This is the corner piece of a robot arm, between the elbow drive and the forearm tube. We need 800 a year.

Two axes, z and y, cross at right angles at the datum; x is square to both.

- Drive side: a flange face at z = 56, 116 mm across, with a socket 106 H7, 14.5 mm deep. Ten M4 countersunk screws point inward, 9.5 mm from the face. A hub 91.6 mm across stands in the socket, and at its middle reaches 6 mm out past the face.
- Tube side: a face at y = 64, 90 mm across, with a socket 80 H7, 14.5 mm deep. Ten M4 screws sit 6.5 mm from the face.

The screws start 18° from x. Each face has a hole for a 2 mm dowel, at x = -55.3 on the drive side and x = +42.3 on the tube side.

A loose bundle of wires, about 5 mm thick, passes through. The worst load is 250 N m about z, when the elbow's brake slips. People work beside it, so no sharp outside edges.

A hollow ball of 106 mm with two necks joins the crossed axes without corners. It is sand cast in A356 round a core: at 800 a year a pattern is cheap, and the core leaves one open room for the wires.

Each neck ends in a milled spigot, 105.95 and 79.95 mm across and 14 mm long, with 0.05 mm of play in its socket. Ten M4 threads lie 0.1 mm nearer the shoulder than the screws' seats, so tightening draws the faces together. A reamed hole in each shoulder holds the dowel.

The wall is 4.5 mm, thinning to 4.1 mm at the drive shoulder, and the spigots are 6 mm thick to give the M4 threads length. The drive spigot's 94 mm bore clears the hub by 1.2 mm all round. At the tube neck 250 N m gives about 10 MPa in the wall. The step inward to the spigot is worse: 46 N/mm acts 5.8 mm off centre on a 4.5 mm web, at most 80 MPa and only when the brake slips. As cast, A356 yields at about 85 MPa, so the casting is heat treated to T6 before milling, which brings that to about 165 MPa. A 5 mm fillet blends the necks outside, and the casting is painted. Milling alone would leave the outer rims of both shoulders, 116 and 90 mm across, sharp beside people, so both are then broken by 0.5 mm.

CAD program (CadQuery, mm):

```python
"""Elbow ball."""

import math
import cadquery as cq

FOREARM_OFFSET = 131.5
FIT = 0.05  # play of a pilot, off the shaft
PIN_PRESS = 0.02  # holes of pressed pins are reamed half that much under size
DRAW = 0.1  # a spigot's threads lie that much nearer its shoulder than the skirt's cones, so the screws draw the faces together
LEAD_IN = 0.5


class Coupling:
    """A skirt of radius r over a spigot; a dowel in the shoulder clocks it, and its radial screws lie under a rubber band, behind a bright rim."""

    def __init__(self, r, rim, band_w, band_t, spigot_r, bore_r, length, screw, screws, key):
        self.r, self.spigot_r, self.bore_r, self.length = r, spigot_r, bore_r, length
        self.screw, self.screws, self.key = screw, screws, key
        self.groove_r = r - band_t
        self.screw_z = rim + band_w / 2
        self.key_r = (spigot_r + self.groove_r) / 2 + 0.2
        self.key_l = 2 * key + 2


ELBOW_COUPLING = Coupling(r=58, rim=4.5, band_w=10, band_t=0.8, spigot_r=53, bore_r=47, length=14, screw=4, screws=10, key=2)
FOREARM_COUPLING = Coupling(r=45, rim=1.5, band_w=10, band_t=0.8, spigot_r=40, bore_r=34, length=14, screw=4, screws=10, key=2)
ELBOW_A = 75.5  # height of the elbow joint's branch
LINK_WALL = 4.5
BALL_NECK = FOREARM_OFFSET - ELBOW_A
BALL_R, BALL_BRANCH, BALL_ROOT_R, BALL_BLEND = 53, 64, 50, 5
RIM_BREAK = 0.5  # off the outer rims of the milled shoulders
AXIAL = cq.Plane((0, 0, 0), (0, -1, 0), (-1, 0, 0))  # radius across, z up


def spigot(c):
    """The spigot on its shoulder at z = 0, with its radial screw holes."""
    body = cq.Workplane("XY").circle(c.spigot_r - FIT / 2).extrude(c.length).faces(">Z").edges().chamfer(LEAD_IN)
    drill = (
        cq.Workplane("YZ", origin=(c.bore_r - 2, 0, c.screw_z - DRAW))
        .circle(c.screw / 2)
        .extrude(c.r - c.bore_r)
    )
    for i in range(c.screws):
        body = body.cut(drill.rotate((0, 0, 0), (0, 0, 1), (180 + 360 * i) / c.screws))
    return body


def key_seat(c, plane):
    """The dowel stands out of the shoulder by its diameter."""
    return (
        cq.Workplane(plane)
        .center(-c.key_r, 0)
        .circle((c.key - PIN_PRESS / 2) / 2)
        .extrude(-(c.key_l - c.key + 0.5))
    )


BALL_ENDS = (
    (ELBOW_COUPLING, cq.Plane((0, 0, BALL_NECK), (1, 0, 0), (0, 0, 1))),
    (FOREARM_COUPLING, cq.Plane((0, BALL_BRANCH, 0), (-1, 0, 0), (0, 1, 0))),
)


def ball_body(wall=0.0):
    """The elbow's ball with its two necks, each ending short of its shoulder by the wall."""
    r, neck, end = BALL_R - wall, (ELBOW_COUPLING.r - wall, BALL_NECK - wall), BALL_BRANCH - wall
    flare = math.acos(r / math.hypot(*neck)) - math.atan2(neck[1], neck[0])
    middle = (math.pi / 2 + flare) / 2
    dome = (
        cq.Workplane(AXIAL)
        .moveTo(0, -r)
        .threePointArc(
            (r * math.cos(middle), -r * math.sin(middle)),
            (r * math.cos(flare), -r * math.sin(flare)),
        )
        .lineTo(*neck)
        .lineTo(0, neck[1])
        .close()
        .revolve(360, (0, 0), (0, 1))
    )
    root_r = BALL_ROOT_R - wall
    end_r = root_r + (FOREARM_COUPLING.r - BALL_ROOT_R) * end / BALL_BRANCH
    branch = (
        cq.Workplane("YZ")
        .polyline([(0, 0), (end, 0), (end, end_r), (0, root_r)])
        .close()
        .revolve(360, (0, 0), (1, 0))
    )
    return dome.union(branch)


def at_root(edge):
    """Whether the edge lies where the branch leaves the ball."""
    p = edge.positionAt(0.5)
    return edge.geomType() != "LINE" and 10 < p.y < BALL_BRANCH - 1 and abs(p.z) > 1 and p.z < BALL_NECK - 2


def ball_room(past=1.0):
    room = ball_body(LINK_WALL)
    for c, plane in BALL_ENDS:
        room = room.union(
            cq.Workplane(plane)
            .workplane(offset=-2 * LINK_WALL)
            .circle(c.bore_r)
            .extrude(2 * LINK_WALL + c.length + past)
        )
    return room


ball = ball_body().edges().filter(at_root).fillet(BALL_BLEND)
ball = ball.faces(">Y or >Z").edges().chamfer(RIM_BREAK)  # people work beside these rims
for c, plane in BALL_ENDS:
    ball = ball.union(spigot(c).val().moved(plane.location))
ball = ball.cut(ball_room())
for c, plane in BALL_ENDS:
    ball = ball.cut(key_seat(c, plane))

result = ball
```
